Water dripping down the side of a motor must not get into its terminal box from behind. The box sits on the motor's round housing, 168.2 mm across, and we need the seal between them.

Take the point on the housing at shaft height, in the middle of the box, as datum. The box's base is curved to suit and covers 67 mm along the shaft and 97 mm in height. Two metal pads on it, each 30 mm along by 10 mm high, centred 10 degrees above and below the datum, must touch the bare housing, as they carry the earth. They hold the rest of the base 1.3 mm off. The motor's leads pass through an 18 mm window, 20.5 mm from the datum toward the fan. We fit 3,000 a year.

The gap is fixed at 1.3 mm by the metal pads, so the seal has to be soft enough to close to it without holding the pads off. Closed-cell foam sheet 2 mm thick is squeezed by 35%, which also takes up the unevenness of a cast base on a rolled tube. Open cells would soak up water and let it through.

It is cut flat on a steel-rule die and simply bends round the housing. The blank is 73 mm by about 110 mm, so it shows some 3 mm all round the base and a small error in placing still leaves the base's edge covered. Corners are rounded to 6 mm.

One window of 46.5 × 44 mm clears both pads and the leads together. Separate holes would leave narrow strips of foam between them that could creep under a pad and break the earth path. The pads have 2 mm of room at its edges (`BOX_LAND_ROOM`), because the sheet is laid on the housing before the box and can easily lie 1 mm off. That still leaves 1 mm clear. With only 0.5 mm of room, the same error would put 0.5 mm of foam under a pad, which can break the earth path.

The model, in OpenSCAD:

```openscad
// Box gasket, bent as on the housing. Its origin is on the shaft line, 84.1 mm behind the datum;
// X points out through the datum, and Z along the shaft, away from the fan.

$fn = 360;

FRAME_D = 168.2;
FRAME_R = FRAME_D / 2;
BOX_CORNER = 6;
BOX_GASKET = 2;
BOX_GASKET_WIDE = 73;
BOX_GASKET_ARC = 74;
BOX_GASKET_R = FRAME_R + BOX_GASKET / 2;  // here it keeps its flat length
BOX_LAND = [30, 10, 2];  // under each screw the box stands on the bare frame: long, high, corner
BOX_LAND_ROOM = 2;  // the gasket's gap round it, so that a sheet laid 1 mm off stays clear
LEAD_HOLE_X = -20.5;
LEAD_WINDOW = 18;
BOX_SCREW_ANGLES = [170, 190];

eps = 0.1;

// A sheet that lies on the motor frame or another cylinder, about X.
module saddle(thick, wide, arc, corner, r = FRAME_R) {
    difference() {
        rotate([0, 0, -arc / 2])
            rotate_extrude(angle = arc)
                translate([r, -wide / 2])
                    square([thick, wide]);
        // round the four corners, square to the sheet at its ends
        for (side = [0, 1], end = [0, 1])
            mirror([0, side, 0])
                mirror([0, 0, end])
                    rotate([0, 0, arc / 2])
                        translate([r - 1, 0, wide / 2])
                            rotate([90, 0, 90])
                                linear_extrude(thick + 2)
                                    corner_waste(corner);
    }
}

// What a rounded corner at the origin leaves of a square one.
module corner_waste(corner) {
    difference() {
        translate([-corner, -corner])
            square(corner + eps);
        translate([-corner, -corner])
            circle(corner);
    }
}

// Round the two lands and the window for the leads: its middle along the shaft, and its length, height and corner.
rear = LEAD_HOLE_X - LEAD_WINDOW / 2;
front = BOX_LAND[0] / 2 + BOX_LAND_ROOM;
top = BOX_GASKET_R * asin(sin(BOX_SCREW_ANGLES[0]) + BOX_LAND[1] / FRAME_D) * PI / 180 + BOX_LAND_ROOM;
middle = (rear + front) / 2;
long = front - rear;
high = 2 * top;
corner = BOX_LAND[2];

difference() {
    saddle(BOX_GASKET, BOX_GASKET_WIDE, BOX_GASKET_ARC, BOX_CORNER);
    translate([0, 0, middle])
        saddle(BOX_GASKET + 2 * eps, long, high / BOX_GASKET_R * 180 / PI, corner, r = FRAME_R - eps);
}
```
